- Smooths both sides of a mortar bead as a nozzle lays it; one a year.
- Datums: the nozzle's front face and its outlet plane. The nozzle is 76 mm wide and 64 mm deep. The outlet lies 27.5 to 51.5 mm behind the front face.
- A small actuator in front of the nozzle moves this part straight down by 15 mm, with 50 N. Raised, nothing may reach below the outlet plane.
- The actuator's flat yoke has two M3 threads, facing down. Raised, it is 48.5 mm above the outlet plane; the threads are 15 mm in front of the nozzle and 7 mm either side of the middle.
- The fresh bead passes under the front and must not be scraped there.
- Mortar pushes each side outwards with up to 20 N. It is washed after every print.

One piece of 1.5 mm stainless 304, cut and bent, makes both blades and their mounting, with no joints where mortar could set. It wraps the nozzle as a U, 0.5 mm clear at the front and sides.

The blades reach 60 mm back, past the whole outlet. The front is cut away 18 mm up, so when the blades drop by 15 mm it still passes 3 mm above the outlet plane and leaves the bead alone.

That cut leaves 26 mm of height where a blade joins the front. The mortar's push acts about 40 mm behind it: 20 × 40 / (26 × 1.5² / 6) = 82 MPa, well below the steel's yield.

A tab 44 mm wide folds forward under the yoke, with two 3.4 mm holes for its screws. The piece is tumbled, which takes the burrs off the smoothing edges.

The model, in CadQuery:

```python
"""Trowel."""

import cadquery as cq

BOTH = (1, -1)
CLEAR = {3: 3.4, 4: 4.5, 5: 5.5, 6: 6.6, 8: 9, 10: 11, 12: 14}
THIN_T = 1.5
NOZZLE_W = 76
TROWEL_PLAY = 0.5
TROWEL_H = 44
TROWEL_WEB = 18
TROWEL_L = 60
TROWEL_TAB = (44, 24)
TROWEL_TAB_Z = 48.5
YOKE_SCREWS = (7, 15)


def make_trowel():
    """Two blades that smooth the bead's sides, drawn raised; own y points up from the outlet plane, own z away from the nozzle, starting 0.5 in front of its face."""
    inner = NOZZLE_W / 2 + TROWEL_PLAY
    outer = inner + THIN_T
    bend = 2 * THIN_T  # outside radius of each bend

    blades = (
        cq.Workplane("XZ")
        .moveTo(-outer, -TROWEL_L)
        .lineTo(-outer, THIN_T - bend)
        .tangentArcPoint((bend, bend), relative=True)
        .lineTo(outer - bend, THIN_T)
        .tangentArcPoint((bend, -bend), relative=True)
        .lineTo(outer, -TROWEL_L)
        .lineTo(inner, -TROWEL_L)
        .lineTo(inner, -THIN_T)
        .tangentArcPoint((-THIN_T, THIN_T), relative=True)
        .lineTo(-inner + THIN_T, 0)
        .tangentArcPoint((-THIN_T, -THIN_T), relative=True)
        .lineTo(-inner, -TROWEL_L)
        .close()
        .extrude(-TROWEL_H)
    )

    window = (
        cq.Workplane("XY", origin=(0, 0, -8))
        .box(2 * NOZZLE_W, TROWEL_WEB, 8 + THIN_T, centered=(True, False, False))
    )

    tab = (
        cq.Workplane("YZ")
        .moveTo(TROWEL_H, 0)
        .lineTo(TROWEL_TAB_Z - bend, 0)
        .tangentArcPoint((bend, bend), relative=True)
        .lineTo(TROWEL_TAB_Z, TROWEL_TAB[1])
        .lineTo(TROWEL_TAB_Z - THIN_T, TROWEL_TAB[1])
        .lineTo(TROWEL_TAB_Z - THIN_T, bend)
        .tangentArcPoint((-THIN_T, -THIN_T), relative=True)
        .lineTo(TROWEL_H, THIN_T)
        .close()
        .extrude(TROWEL_TAB[0] / 2, both=True)
    )

    screws = (
        cq.Workplane("XZ", origin=(0, TROWEL_TAB_Z, YOKE_SCREWS[1] - TROWEL_PLAY))
        .pushPoints([(s * YOKE_SCREWS[0], 0) for s in BOTH])
        .circle(CLEAR[3] / 2)
        .extrude(THIN_T)
    )

    return blades.cut(window).union(tab).cut(screws)


result = make_trowel()
```
